Palm of a 300 mm robot figure's right hand, which holds a 10 g prop. Datum: twist axis at the palm's top face; x toward the back of the hand, y to the figure's rear, z up, mm.
- It turns on a brass bush, 3.47 in diameter and 6.8 long, under the wrist's flat face. A spring of 5 mm diameter, 3.3 long as fitted, shares the bush and presses the palm up with 15 N.
- The wrist's face has an arc groove: mid radius 3.6, width 2.0, depth 1.5, end centres 59° forward and 23° rearward of x. Twist must end at 44° and 8°.
- Below, the finger bar hangs on two 4 mm sleeves at y ±5.3, with 2 mm thread-forming screws from above, whose heads must pass under the wrist. The knuckles lie at z −13.
- The thumb turns on a 1.5 mm spring pin at (−1.8, −9.6, 1.8) and hangs 32° toward the palm side. From there it swings 45° forward and 8° rearward. Its tongue is 1.7 thick.
- Hose ferrule, facing up, on an M2 screw at (7.4, −8.4, −3).
- A guard covers the back of the hand past the knuckles, and carries an M2 screw with its nut at y 3, z −13.5.
- 200 a year.

Bush and spring settle the thickness: 6.8 − 3.3 = 3.5 mm. The hole is printed and then reamed to 3.5 mm, because the bush alone centres the hand; against rocking, the spring also holds the palm flat on the wrist's face.

For the stop, a curved rib stands 1.2 mm above the top face and runs in the wrist's groove. It is 1.4 mm wide and 40° long between its end centres, which leaves 52° of travel, the 44° and 8° asked for. A rib resists better than a peg of the same width at so small a radius. The finger bar's screw heads are sunk 1.5 mm, so they pass under the wrist.

An arm at the front edge carries the thumb's fork; its pin hole is drilled after printing, so that the spring pin grips. A guard 2.4 mm thick hangs down the back of the hand past the knuckles, with a hole for a small bolt. The ferrule's lug is 4.5 mm thick and joins the plate beside it. The slanted fork and the guard suit laser-sintered PA12.

The part in OpenSCAD (millimetres):

```openscad
// Right palm. It is drawn as a left one, with x toward the back of the hand, and then mirrored: in the result that back lies at -x.

$fn = 96;

CLEAR = 2.3;
HEAD_ROOM = 4;
BUSH_HOLE = 3.5;
PRINT_PLAY = 0.3;
LEAD_IN = 0.3;
PEG_H = 1.2;
PALM_T = 3.5;
PALM_HUB_R = 3.5;
PALM_POST_Y = 5.3;
PALM_SEAT = -1.5;
// the stop of the hand's twist, and half the angle it takes up
RIB_R = 3.6;
RIB_W = 1.4;
RIB_HALF = 20;
HAND_FERRULE = [7.4, -8.4, -3];
HAND_BOLT = [7.6, 3, -13.5];
GUARD_T = 2.4;
THUMB_ROOT = [-1.8, -9.6, 1.8];
THUMB_TURN = [0, 32, -90];
FINGER_W = 4.2;
FINGER_R = 2.5;
FINGER_TONGUE = 1.6;
FINGER_SLOT = 1;
PIN_HOLE = 1.5;
THUMB_RANGE = [-45, 8];
HAND_LUG = 4.5;
SIDES = [1, -1];
EPS = 0.01;

function polar(radius, angle, centre = [0, 0]) = centre + radius * [cos(angle), sin(angle)];

function wide(half, centre = 0) = [centre - half, centre + half];

// The convex or plain outline, extruded over span along the axis; edge chamfers both rims of a convex one.
module prism(axis, span, edge = 0) {
    height = span[1] - span[0];
    start = axis == "x" ? [span[0], 0, 0] : axis == "y" ? [0, span[1], 0] : [0, 0, span[0]];
    turn = axis == "x" ? [90, 0, 90] : axis == "y" ? [90, 0, 0] : [0, 0, 0];
    translate(start) rotate(turn)
        if (edge > 0)
            hull() {
                linear_extrude(height) offset(delta = -edge) children();
                translate([0, 0, edge]) linear_extrude(height - 2 * edge) children();
            }
        else
            linear_extrude(height) children();
}

module plate(axis, span, corners, edge = 0) {
    prism(axis, span, edge) polygon(corners);
}

module disc(axis, span, centre, radius, edge = 0) {
    prism(axis, span, edge) translate(centre) circle(radius);
}

// A link with round ends.
module bar(axis, span, start, end, radius, edge = 0) {
    prism(axis, span, edge)
        hull()
            for (p = [start, end])
                translate(p) circle(radius);
}

// The slot of a fork: all that a tongue of that radius sweeps while it points from first to last. Its two ends are the stops.
module hinge_room(axis, span, tongue, first, last, reach, play = PRINT_PLAY) {
    start = polar(tongue, first - 90);
    end = polar(tongue, last + 90);
    fan = [for (k = [0:4]) polar(reach * 1.1, first + (last - first) * k / 4)];
    prism(axis, span) {
        union() {
            polygon(concat([[0, 0], start, polar(reach, first, start)], fan, [polar(reach, last, end), end]));
            circle(tongue + play);
        }
    }
}

module arc_bar(radius, first, last, width, span) {
    steps = 24;
    angles = [for (k = [0:steps]) first + (last - first) * k / steps];
    prism("z", span)
        union() {
            polygon(concat(
                [for (a = angles) polar(radius + width / 2, a)],
                [for (k = [steps:-1:0]) polar(radius - width / 2, angles[k])]
            ));
            for (a = [first, last])
                rotate(a) translate([radius, 0]) circle(width / 2);
        }
}

module finger_fork(span) {
    hinge_room("y", wide(FINGER_SLOT), FINGER_TONGUE, 270 - span[1], 270 - span[0], 5);
}

module at_thumb() {
    translate(THUMB_ROOT)
        rotate([0, THUMB_TURN[1], 0])
            rotate([0, 0, THUMB_TURN[2]])
                children();
}

module left_palm() {
    difference() {
        union() {
            plate("z", [-PALM_T, 0], [[-3, -4.6], [-2, -7.2], [-0.6, -8], [3.6, -8], [6, -5.6], [6, 6], [2, 8], [-2, 8], [-3, 5]]);
            disc("z", [-PALM_T, 0], [0, 0], PALM_HUB_R, LEAD_IN);
            arc_bar(RIB_R, -RIB_HALF, RIB_HALF, RIB_W, [-EPS, PEG_H]);
            // guard on the back of the hand
            plate("x", [HAND_BOLT[0] - GUARD_T, HAND_BOLT[0]],
                [[-6, -1.6], [-4, -0.8], [5, -0.8], [6.4, -8], [5.6, -16.4], [-4, -16.4], [-6.4, -10]], edge = 0.5);
            bar("z", [HAND_FERRULE[2] - HAND_LUG, HAND_FERRULE[2]], [HAND_FERRULE[0], HAND_FERRULE[1]], [7, -6], 2.5, 0.4);
            at_thumb() bar("y", wide(FINGER_W / 2), [0, 0], [0, 1.4], FINGER_R);
            // carries the thumb
            plate("x", [-0.6, 2.6], [[-6, -3], [-6, -0.4], [-7, 0], [-7, 4], [-11, 4], [-11, 0.6], [-8, -3]]);
        }
        at_thumb() {
            finger_fork(THUMB_RANGE);
            disc("y", wide(7), [0, 0], PIN_HOLE / 2);
        }
        disc("z", [-PALM_T - EPS, EPS], [0, 0], BUSH_HOLE / 2);
        for (s = SIDES) {
            disc("z", [-PALM_T - EPS, EPS], [0, s * PALM_POST_Y], CLEAR / 2);
            disc("z", [PALM_SEAT, PALM_SEAT + 6], [0, s * PALM_POST_Y], (HEAD_ROOM - 0.3) / 2);
        }
        disc("z", [HAND_FERRULE[2] - HAND_LUG - EPS, HAND_FERRULE[2] + EPS], [HAND_FERRULE[0], HAND_FERRULE[1]], CLEAR / 2);
        disc("x", [HAND_BOLT[0] - GUARD_T - EPS, HAND_BOLT[0] + EPS], [HAND_BOLT[1], HAND_BOLT[2]], CLEAR / 2);
    }
}

mirror([1, 0, 0]) left_palm();
```
